A robot's hull is open at its front end, between two side walls 180 mm apart outside, and needs 1,000 covers a year that take two 12 mm panel fittings and survive a 14 kg robot running into a post at 0.4 m/s. Taking as datum the centre line of the upright end face, 16 mm above its lower corner, x outward and z up, the hull's outside runs from the floor's corner (-29.8, -41) through (0, -16), (0, 18) and (-58.4, 67) to the edge of a lid at x -89.8, z 67; the walls' flanges lie 1.7 mm inside this line. They hold M3 threads at y ±82.5, at (-14.9, -28.5), (0, 0), (-29.2, 42.5) and (-70, 67), and the 1.5 mm floor ends 0.85 mm short of its corner.

The opening has four faces at different angles. Four separate plates would leave three more seams, so one strip of 1.5 mm DC01 covers them all with three bends.

A knock at 0.4 m/s brings ½ x 14 x 0.4² = 1.1 J. The bends stiffen the sheet across its width, and eight screws pass the blow into both walls. A dent is still possible.

The screw holes are 3.6 mm, where 3.4 mm would do on a flat panel, because bending errors add up over four faces. They are countersunk to 5 mm. The ports are 12.4 mm, which leaves about 12.2 mm after powder coating, and lie 80 mm apart.

The top edge leaves a 0.6 mm seam to the lid. The lower edge stops 0.85 mm short of the corner, so that its inner edge clears the floor's.

The model, in CadQuery:

```python
"""End cover, drawn as if at the hull's rear, whose outline is the same as the front's."""

from math import radians, tan
import cadquery as cq

HULL_L, HULL_W, HULL_H = 355, 180, 108
CLEARANCE = 50
UPPER_SLOPE, UPPER_DROP = 40, 49
LOWER_SLOPE, LOWER_RISE = 40, 25
SHEET = 1.5
BEND_R = 1.5
FIT = 0.2  # between the walls' flanges and the panels on them, which the two powder coats fill
FLANGE_GAP = 0.5  # from each end of a flange to the wall's corner
LID_L = 176
SEAM = 0.6
CORNER_R = 1  # of the lid, floor and covers
HULL_Z = CLEARANCE + HULL_H / 2
WALL_FLAT = 2 * SHEET + FIT + BEND_R  # from the hull's outline to where a wall's bends begin
BUTT = SHEET * tan(radians(LOWER_SLOPE / 2)) + SEAM / 2  # floor and covers stop this short of the lower corner
COUNTERSINK = 5
COVER_HOLE = 3.6  # the coarse series, since a cover's screws stand on four faces
SCREW_Y = 82.5
STRIP_SCREW_X = 107.5
FACE_Z = 91  # screws and ports of the end face
PORT_D, PORT_Y = 12.4, 40  # open, for the buyer's 12 mm fittings; 12.2 when coated


def hull_outline(inset=0):
    """The hull's eight corners in side view, about its middle, anticlockwise from the lower rear one."""
    end, top = HULL_L / 2 - inset, HULL_H / 2 - inset
    low, high = inset * tan(radians(LOWER_SLOPE / 2)), inset * tan(radians(UPPER_SLOPE / 2))
    rear = [
        (HULL_L / 2 - LOWER_RISE / tan(radians(LOWER_SLOPE)) - low, -top),
        (end, LOWER_RISE - HULL_H / 2 + inset * tan(radians(45 - LOWER_SLOPE / 2))),
        (end, HULL_H / 2 - UPPER_DROP - inset * tan(radians(45 - UPPER_SLOPE / 2))),
        (HULL_L / 2 - UPPER_DROP / tan(radians(UPPER_SLOPE)) - high, top),
    ]
    return [cq.Vector(x, z) for x, z in rear + [(-x, z) for x, z in reversed(rear)]]


def flange_roots():
    """Where each of a wall's eight flanges leaves the flat: start, end and the way out."""
    corners = hull_outline(WALL_FLAT)
    roots = []
    for a, b in zip(corners, corners[1:] + corners[:1]):
        along = (b - a).normalized()
        roots.append((a + along * FLANGE_GAP, b - along * FLANGE_GAP, cq.Vector(along.y, -along.x)))
    return roots


def cover_seats():
    """The cover's screws in side view, about the hull's middle: place and the way out."""
    foot, chin, brow, top = hull_outline()[:4]
    places = (
        (foot + chin) * 0.5,
        cq.Vector(HULL_L / 2, FACE_Z - HULL_Z),
        (brow + top) * 0.5,
        cq.Vector(STRIP_SCREW_X, HULL_H / 2),
    )
    return [(place, root[2]) for place, root in zip(places, flange_roots())]


COVER_ORIGIN = cq.Vector(HULL_L / 2, FACE_Z - HULL_Z)  # between the ports, on the outside


def cover_line(inset=0):
    """The cover's outside in side view, or its inside, from the lower edge to the seam at the lid."""
    foot, chin = hull_outline()[:2]
    edge = foot + (chin - foot).normalized() * BUTT - flange_roots()[0][2] * inset
    seam = cq.Vector((LID_L + SEAM) / 2, HULL_H / 2 - inset)
    return [p - COVER_ORIGIN for p in (edge, *hull_outline(inset)[1:4], seam)]


def cover_screws():
    """The planes of the cover's four pairs of countersinks, in its own coordinates, with x across the cover."""
    return [
        cq.Plane(((p - COVER_ORIGIN).x, 0, (p - COVER_ORIGIN).y), (0, 1, 0), (n.x, 0, n.y))
        for p, n in cover_seats()
    ]


def make_end_cover():
    outside, inside = cover_line(), cover_line(SHEET)
    profile = [(p.x, p.y) for p in outside + inside[::-1]]
    cover = cq.Workplane("XZ").polyline(profile).close().extrude(HULL_W / 2, both=True)
    for line, radius in ((outside, BEND_R + SHEET), (inside, BEND_R)):
        bends = [cq.Vector(p.x, 0, p.y) for p in line[1:-1]]
        cover = (
            cover.edges("|Y")
            .filter(lambda e: any((e.Center() - bend).Length < 0.01 for bend in bends))
            .fillet(radius)
        )
    cover = (
        cover.edges()
        .filter(lambda e: e.geomType() == "LINE" and abs(e.Length() - SHEET) < 0.01)
        .fillet(CORNER_R)
    )
    cover = (
        cover.copyWorkplane(cq.Workplane("YZ"))
        .pushPoints([(-PORT_Y, 0), (PORT_Y, 0)])
        .hole(PORT_D, SHEET)
    )
    for plane in cover_screws():
        cover = (
            cover.copyWorkplane(cq.Workplane(plane))
            .pushPoints([(-SCREW_Y, 0), (SCREW_Y, 0)])
            .cskHole(COVER_HOLE, COUNTERSINK, 90, SHEET)
        )
    return cover


result = make_end_cover()
```
